Inside a robot joint, wires run through the hollow motor shaft. They need a tube that turns with the joint's output, keeps them off the shaft, and carries the output's encoder ring at the far end. We use 300 a year.

z = 0 is the output flange's face. The flange has a bonding seat Ø22 from z = 4.5 to 12.5, and in front of it, from z = 3, a recess Ø24.5. The motor shaft round the tube is bored Ø23 and spins at 3000 rpm.

At the far end, the encoder ring (bore 20) must sit at z = 105.5. A bearing 20 × 27 × 4 follows and ends at z = 113.1, then a lock ring M20 × 0.5, 2 thick, clamps both. A fixed sleeve, Ø15, reaches into that end.

Six wires need 16 mm of bore. The bearing drags with up to 0.05 N m, and the ring must follow the flange within 0.05 mrad.

Bore and shaft leave little choice of section: 16 mm inside, and Ø21 outside keeps 1 mm clear of the spinning shaft. That 2.5 mm wall in 6061 is stiff enough. A drag of 50 N mm over 100 mm twists it by 50 × 100/(26,000 × 12,660) = 0.015 mrad. It is all round, so it is turned.

The tube goes in from the flange's face. A Ø24 collar, 1.5 thick, stops it in the recess and so fixes how far it reaches. Behind that, 7 mm of Ø21.95 leaves 0.05 mm for the adhesive.

At z = 105.5 it steps down to a Ø19.98 journal. The step sets the encoder ring's height without shims. Ring and bearing slide on, and the last 3 mm carry the M20 × 0.5 thread, so the lock ring clamps both and they come off again without breaking the bond.

The model, in build123d:

```python
"""Large cable tube."""

import math
from types import SimpleNamespace
from build123d import *

XT30, MR30, MICRO_FIT, PICO_LOCK, GH, SH = (2.6, 5, 7), (2.6, 3.5, 7), (2.2, 3, 7), (1.1, 2, 3), (2.1, 1.25, 3), (1.6, 1, 3)


def port(kind, angle, mouth, side=0):
    """A side-entry socket on a round board, whose mouth lies along a ray and to its left."""
    return SimpleNamespace(kind=kind, z=kind[0], pitch=kind[1], depth=kind[2], angle=angle, mouth=mouth, side=side)


LARGE = SimpleNamespace(
    name="Large", od=106, bore=99, seat_bore=80, seat_t=6, window=74, shell_m=5, shell_hole=5.8,  # shell and its inner flange, whose holes are ISO 273 coarse
    screws=12, m=4, pcd=90, thread=9, pilot=80, tack=3, output_screw=30, shell_screw=20, unit_screw=12,  # bolt circle of the joint
    flange_t=6, web_d=72, web_z=3, hub_z=16.5, nose_seal=34, nose_seal_w=4, tube_d=21, tube_bore=16, tube_bearing=27,  # output flange and cable tube
    pitch_d=63.5, spline_d=82, spline_pcd=74, spline_bore=7.5, spline_screw=20, register=66, cam_d=45.2, cam_w=9,  # size 25 gear
    roller=4, race_d=76, race_z=13, race_step=17,  # output bearing
    hat_z=8.5, outer_z=23.5, spline_z=25, plate_z=37, carrier_z=44, seat_z=50, scallop=8,
    shaft_bore=23, journal=30, bearing_od=42, seal_od=37, washer_id=35, washer_t=0.5, nut_af=32,
    stator_d=70, stack=25, rim=2, gap_d=51, rotor_bore=40, stack_z=51, carrier_d=78,
    brake_d=70, brake_t=14, brake_pcd=62, motor_ring=48, output_ring=38, reader_d=53, reader_pcd=40, board_d=78, board_hole=18,
    reader_bore=28, steady_z=-1.5,  # the tube's bearing reaches into the reader, so that its lock ring stays 1.3 under the motor socket's pins
    outer=port(XT30, 0, 26.5), outer_bus=port(GH, 0, 32, 12), inner=port(XT30, 140, 18), inner_bus=port(GH, 40, 21), wrist=port(MICRO_FIT, 95, 16),
    motor=port(MR30, 240, 24.4, -4), sensor=port(SH, 240, 32, 7), brake=port(SH, 200, 32), encoder=port(SH, 326, 32),
    bridge_row=16.7, bridge_pitch=12, pad_l=38, pad_w=7,  # power stage and its gap pad
    annulus=44, lead=2.2, lead_r=37.4, lead_slot=20, notch=33, grommet_d=17.4, clamp_d=14, wave=3.5)  # cable ways
SMALL = SimpleNamespace(
    name="Small", od=85, bore=78, seat_bore=60, seat_t=5, window=54, shell_m=4, shell_hole=4.8,  # shell and its inner flange, whose holes are ISO 273 coarse
    screws=8, m=3, pcd=69, thread=6.5, pilot=60, tack=2.5, output_screw=25, shell_screw=16, unit_screw=10,  # bolt circle of the joint
    flange_t=5.5, web_d=52, web_z=0, hub_z=13, nose_seal=22, nose_seal_w=3, tube_d=13, tube_bore=10, tube_bearing=18,  # output flange and cable tube
    pitch_d=43.2, spline_d=62, spline_pcd=54, spline_bore=6.2, spline_screw=18, register=46, cam_d=30.3, cam_w=6.5,  # size 17 gear
    roller=3, race_d=56, race_z=11.5, race_step=14.5,  # output bearing
    hat_z=7.5, outer_z=19.5, spline_z=21, plate_z=31, carrier_z=37.5, seat_z=41.5, scallop=6.6,
    shaft_bore=14, journal=20, bearing_od=32, seal_od=26, washer_id=26.4, washer_t=0.4, nut_af=22,
    stator_d=50, stack=14, rim=1.6, gap_d=35, rotor_bore=26, stack_z=45, carrier_d=57,
    brake_d=52, brake_t=13, brake_pcd=45, motor_ring=34, output_ring=24, reader_d=36, reader_pcd=27, board_d=58, board_hole=13,
    reader_bore=16.5, steady_z=0.3,  # the tube's bearing lies above the reader
    outer=port(MICRO_FIT, 0, 19.5), outer_bus=port(GH, 0, 22.5, 9.3), inner=port(MICRO_FIT, 95, 14.5), inner_bus=port(GH, 155, 12),
    motor=port(PICO_LOCK, 240, 22.5, -1), sensor=port(PICO_LOCK, 240, 22.5, 4), brake=port(SH, 128, 23.3), encoder=port(SH, 326, 23.3),
    bridge_row=19, bridge_pitch=8.2, pad_l=26, pad_w=5,  # power stage and its gap pad
    annulus=34.5, lead=1.4, lead_r=27.8, lead_slot=14, notch=24.5, grommet_d=11, clamp_d=7.8, wave=2)  # cable ways
LEAD_IN = 0.5
GLUE = 0.05
GEAR_FIT = 0.02
GEAR_PILOT = 1.5
BEARING_W = 7
SEAL_W = 4
LIP = 1
WASHER_H = 1.6
CARRIER_LIP = 1.5
WINDING = 4
SEAM_GAP = 0.25
BOARD_T = 1.6
SPACER_L = 3
RING_TOP = 4
RING_T = 2
READ_GAP = 0.5
CHIP_T = 1
HUB_PILOT = 2
LOCK_T = 2
TUBE_BEARING_W = 4
TUBE_COLLAR = 1.5
SIGNAL_SLOT = 8
WAVE_HUB = 2
BRAKE_HUB = 7
SHAFT_NUT_T = 4
RUN_OUT = 2.2
for j in (LARGE, SMALL):
    half = 180 / j.screws
    j.output_angles = [2 * half * k for k in range(j.screws)]  # screws to the neighbour, reached through the scallops
    j.land_angles = [a + half for a in j.output_angles]  # between the scallops
    j.tack_angles, j.dowel_angle = (half, 180 + half), 90 + half
    j.unit_angles = (90 + half, 270 + half)  # hold the unit together; their heads clock it in the shell
    j.shell_angles = [a for a in j.land_angles if a not in j.unit_angles]
    j.held_by = (j.shell_angles, j.shell_m), (j.unit_angles, j.m)
    j.flange_d = j.bore - 2 * SEAM_GAP
    j.brim_d, j.spline_pilot, j.bell_bore = j.flange_d - 2, j.register + 2, j.brake_d + 0.2
    j.spline_seat = j.carrier_z - j.m - 0.5
    j.seal_z = j.plate_z - GEAR_PILOT
    j.washer_z = j.seal_z + SEAL_W + LIP
    j.bearing_z, j.plate_back = j.washer_z + WASHER_H, j.carrier_z + 2
    j.lip_z = j.stack_z + j.stack + WINDING + 1
    j.rear_z = j.lip_z + CARRIER_LIP
    j.brake_z = j.rear_z + BEARING_W
    j.brake_top = j.brake_z + j.brake_t
    j.ring_top = j.brake_top + RING_TOP
    j.reader_z = j.ring_top + READ_GAP + CHIP_T
    j.ceiling = j.reader_z + BOARD_T
    j.tube_bearing_z, j.bell_top = j.ceiling + j.steady_z, j.ceiling + TUBE_BEARING_W
    j.board_z = j.bell_top + SPACER_L
    j.cam_end, j.nose_seal_z, j.grommet_z = j.seal_z - 1, j.hub_z - j.nose_seal_w, j.web_z - 1
    j.wave_z, j.rear_step, j.encoder_hub_z = j.cam_end - j.cam_w - WAVE_HUB, j.brake_z - 0.5, j.brake_z + BRAKE_HUB
    j.shaft_z, j.nose_end, j.shaft_end = j.nose_seal_z + 0.5, j.wave_z - SHAFT_NUT_T - 1, j.ring_top - RING_T - 0.5
    j.step, j.shaft_thread, j.nose, j.tube_journal = j.journal - 2, j.journal - 3, j.journal - 4, j.tube_d - 1
    j.step_start, j.step_end, j.rotor_end = j.wave_z + RUN_OUT, j.encoder_hub_z + HUB_PILOT, j.stack_z + j.stack + 1
    j.shaft_threads, j.hub_thread_z = [(j.nose_end, j.step_start - 1.2), (j.shaft_end, j.step_end + 1.2)], j.step_end + RUN_OUT
    j.lock_z = j.tube_bearing_z + TUBE_BEARING_W
    j.tube_thread = (j.lock_z + LOCK_T, j.lock_z - 1)
    j.notches = [(j.motor.angle, j.lead_slot), (j.brake.angle, SIGNAL_SLOT), (j.encoder.angle, SIGNAL_SLOT)]


def corners(profile):
    """(radius, z) of a turned profile, whose rows are (diameter, z) or (diameter, z, chamfer)."""
    points, out = [(row[0] / 2, row[1]) for row in profile], []
    for k, (here, row) in enumerate(zip(points, profile)):
        if len(row) == 2:
            out.append(here)
            continue
        for other in (points[k - 1], points[(k + 1) % len(points)]):
            part = row[2] / math.dist(here, other)
            out.append(tuple(a + (b - a) * part for a, b in zip(here, other)))
    return out


def section(profile):
    """The sketch of a turned profile, to revolve about z."""
    with BuildSketch(Plane.XZ) as sketch:
        with BuildLine():
            Polyline(*corners(profile), close=True)
        make_face()
    return sketch.sketch


def cable_tube_profile(j):
    """A lock ring on its far end clamps the tube's bearing and the output encoder's ring against the step."""
    seat, collar, journal, step, end = j.tube_d + 1 - GLUE, j.web_z + TUBE_COLLAR, j.tube_journal - GEAR_FIT, j.ring_top - RING_T, j.lock_z + LOCK_T
    return [(j.tube_bore, j.web_z, LEAD_IN), (j.tube_d + 3, j.web_z), (j.tube_d + 3, collar), (seat, collar), (seat, j.nose_seal_z - 1), (j.tube_d, j.nose_seal_z),
            (j.tube_d, step), (journal, step), (journal, end, 0.3), (j.tube_bore, end, 0.3)]


j = LARGE

with BuildPart() as tube:
    revolve(section(cable_tube_profile(j)))

result = tube.part
```
